Four of these hold a robot's top deck 290 mm above its battery deck. Both decks are 4 mm steel with 9 mm holes. Below the battery deck, the two front positions stand on posts with M8 threads 18 mm deep. At the two rear ones an arm sweeps underneath, so only a flat M8 lock nut, 9.2 mm high, fits there. On the top deck, each position takes a lifting eye with 13 mm of M8 thread, by which the whole 80 kg robot is hoisted; two eyes may carry it all. The same part should serve front and rear. Assembly is with ordinary spanners. 800 a year, indoors.

Hexagon bar, 17 mm across flats, gives the spanner its grip over the full length without any milling, and its end face bears well round the 9 mm holes. Free-cutting steel suits the threads, and zinc protects it. The bar is sawn, then turned and threaded at the foot.

The foot is a solid M8 stud, 16 mm long. After the 4 mm deck 12 mm remain: enough to screw into a front post, and enough to pass the 9.2 mm lock nut at the rear. So one part fits all four places, and at the front it clamps the deck without a separate screw. A relief of 2.5 mm lets the shoulder seat fully.

The top is tapped M8, 20 mm deep, and the eye reaches 9 mm into it. With two eyes carrying 785 N, each stud takes 393 N over its 6.2 mm relief, or 13 MPa.

The part in OpenSCAD (millimetres):

```openscad
// Upper post.

$fn = 96;

POST_L = 290;
POST_AF = 17;
POST_STUD = [2.5, 16];  // relief and length of the stud
THREAD_DEPTH = 18;      // depth of the M8 threads in the front posts below (this post's own goes 2 deeper)
PITCH = 1.25;           // M8
eps = 0.01;

relief = POST_STUD[0];
stud = POST_STUD[1];

module hexagon(flats) {
    circle(r = flats / sqrt(3), $fn = 6);
}

// A blind thread that goes down from z = 0, with the drill's run-out below it.
module tapped(d, depth) {
    core = round((d - PITCH + 0.01) * 10) / 10;
    translate([0, 0, -depth])
        cylinder(d = d, h = depth + eps);
    translate([0, 0, -depth - 3 * PITCH])
        cylinder(d = core, h = 3 * PITCH + eps);
}

// M8 stud, with its relief
module threaded_stud(d = 8, neck = 6.2, chamfer = 0.9) {
    rotate_extrude()
        polygon([
            [0, eps],
            [0, -stud],
            [d / 2 - chamfer, -stud],
            [d / 2, -stud + chamfer],
            [d / 2, -relief],
            [neck / 2, -relief],
            [neck / 2, eps]
        ]);
}

difference() {
    union() {
        linear_extrude(POST_L)
            hexagon(POST_AF);
        threaded_stud();
    }
    translate([0, 0, POST_L])
        tapped(8, THREAD_DEPTH + 2);
}
```
